A strip is needed to close the front of a toy robot's leg. It hides the ankle's screw and the hollow arm behind it, and goes on last, by hand. Measure from the ankle axis: z up the leg, depth d forward from the leg's middle, in mm.
- Opening in the arm: 12 wide up to z 27.5, with a 13 diameter round end about the axis.
- Ledge to sit on: d 21, made up of two ribs at x ±3.8, from z 8.8 to 25.6, and a boss around each pin hole. Outer skin of the leg: d 22.5, curving back above z 24.5 with radius 8.
- Ankle hub behind it ends at d 20.3 and turns with the leg.
- Four hexagon holes, 1.42 across flats and 2.3 deep, at x ±3.8, z 8.8 and 22.5.
- At the top, a passage 9.7 wide, from z 25.6 to 27.45, leads back to a window whose near edge is at d 16.3.
- A child's fingernail must not lift it off.
- 120,000 a year.

The strip fills the arm's opening with 0.1 mm of play a side and is cut to the leg's own skin, so it ends flush where the leg curves back at the top. Between ledge and skin that leaves 1.5 mm, and about 1 mm at the top, which moulded ABS fills easily. Its back stays 0.7 mm clear of the hub.

Four round pins, 1.5 mm in diameter and 2 mm long, press into the hexagon holes. They bite by 0.08 mm on the flats only, so small moulding errors don't stop a hand from pushing them home.

Friction alone could be pried loose, so two hooks, 2.2 mm wide and about 1.1 mm thick, reach back through the passage. Their 0.45 mm barbs rise behind the window's edge. Their sloped noses bend them down on the way in. The barbs stand above the strip's own top edge, so the front half of the mould reaches their catching faces past that edge, and a straight pull is enough.

The hooks hold only the top end. The round end reaches 15 mm below the lowest pins, and with dry pins, lifting it tips the strip: at about 5° the barbs have swung down out of the window, with only the pins' friction against it. The two lower pins are therefore fixed in their holes with ABS solvent cement, brushed on thinly as the strip goes on. A whole drop would flood the holes, which have under 1 mm³ to spare, and creep out to the skin. The pins' grip and the hooks hold the strip while the cement sets.

I take a child's nail to pull 10 N at the tip of the round end. At worst the strip then bends about the upper edges of the bosses, 1.7 mm above the pins, and each lower pin takes 10 × 16.9 / 1.7 / 2 = 50 N. That is 28 MPa in the pin, where ABS bears about 40, and 6 MPa on its 8.5 mm² of cemented side, where a solvent joint in ABS bears 7 or more. So the fingernail need is met. The price is that the ankle's screw is closed for good: the ankle is tried before the strip goes on, and a later repair breaks the strip.

The part in CadQuery (millimetres):

```python
"""Front cover. The origin is on the ankle axis in the leg's middle, z is up the leg, and the front is at -y: depth d is -y."""

import math
import cadquery as cq

SIDES = (-1, 1)  # the robot's right and left
DRAFT = 0.5  # ribs, bosses and pockets
PLAY = 0.1  # a side, between mouldings
FREE = 0.15  # a side in a bearing, and behind a barb
LEAD_IN = 0.3
LEG = 33  # ankle axis to the head's underside
LEG_W = 15
FORK_OUT = 22.5
LEG_TOP = LEG - 0.5
SHOULDER_R = 8
COVER_W = 12
COVER_D = 13
COVER_TOP = 27.5
COVER_SEAT = 21
PIN_D = 1.5
PIN_L = 2
PIN_X = 3.8
PIN_ZS = (8.8, 22.5)  # the lower two are fixed with ABS solvent cement, brushed on thinly
LATCH_X, LATCH_W, LATCH_T, LATCH_BARB, LATCH_NOSE = 3.6, 2.2, 1.05, 0.45, 1.2  # two hooks catch in the leg's window
WINDOW_YS = (9, 16.3)


def slope(height, angle=DRAFT):
    """What a wall of that height loses to its draft."""
    return height * math.tan(math.radians(angle))


PINS = [(s * PIN_X, z) for s in SIDES for z in PIN_ZS]

leg_skin = (
    cq.Workplane("XY", origin=(0, 0, -LEG_W / 2))
    .box(LEG_W, 2 * FORK_OUT, LEG_TOP + LEG_W / 2, centered=(True, True, False))
    .edges("|X and >Z")
    .fillet(SHOULDER_R)
)

LATCH_Y = WINDOW_YS[1] - slope(LEG_TOP - COVER_TOP) - FREE  # the face of a cover's barbs
top, tip = COVER_TOP - PLAY, LATCH_NOSE - LATCH_Y

seat = cq.Workplane("XZ", origin=(0, -COVER_SEAT, 0))
thickness = FORK_OUT + 1 - COVER_SEAT
pins = seat.pushPoints(PINS).circle(PIN_D / 2).extrude(-PIN_L)

cover = (
    cq.Workplane("XZ", origin=(0, -COVER_SEAT, 0))
    .center(0, top / 2)
    .rect(COVER_W - 2 * PLAY, top)
    .extrude(thickness)
    .edges("|Y and >Z")
    .fillet(0.6 - PLAY)
    .union(cq.Workplane("XZ", origin=(0, -COVER_SEAT, 0)).circle(COVER_D / 2 - PLAY).extrude(thickness))
    .intersect(leg_skin)
    .union(pins)
    .edges(">Y")
    .chamfer(0.2)
)

for side in SIDES:
    latch = (
        cq.Workplane("YZ", origin=(side * LATCH_X, 0, 0))
        .polyline([
            (-COVER_SEAT, top - LATCH_T - 0.05), (tip, top - LATCH_T), (tip, top - PLAY), (LEAD_IN - LATCH_Y, top + LATCH_BARB),
            (-LATCH_Y, top + LATCH_BARB), (-LATCH_Y, top), (-COVER_SEAT, top),
        ])
        .close()
        .extrude(LATCH_W / 2, both=True)
    )
    cover = cover.union(latch)

result = cover
```
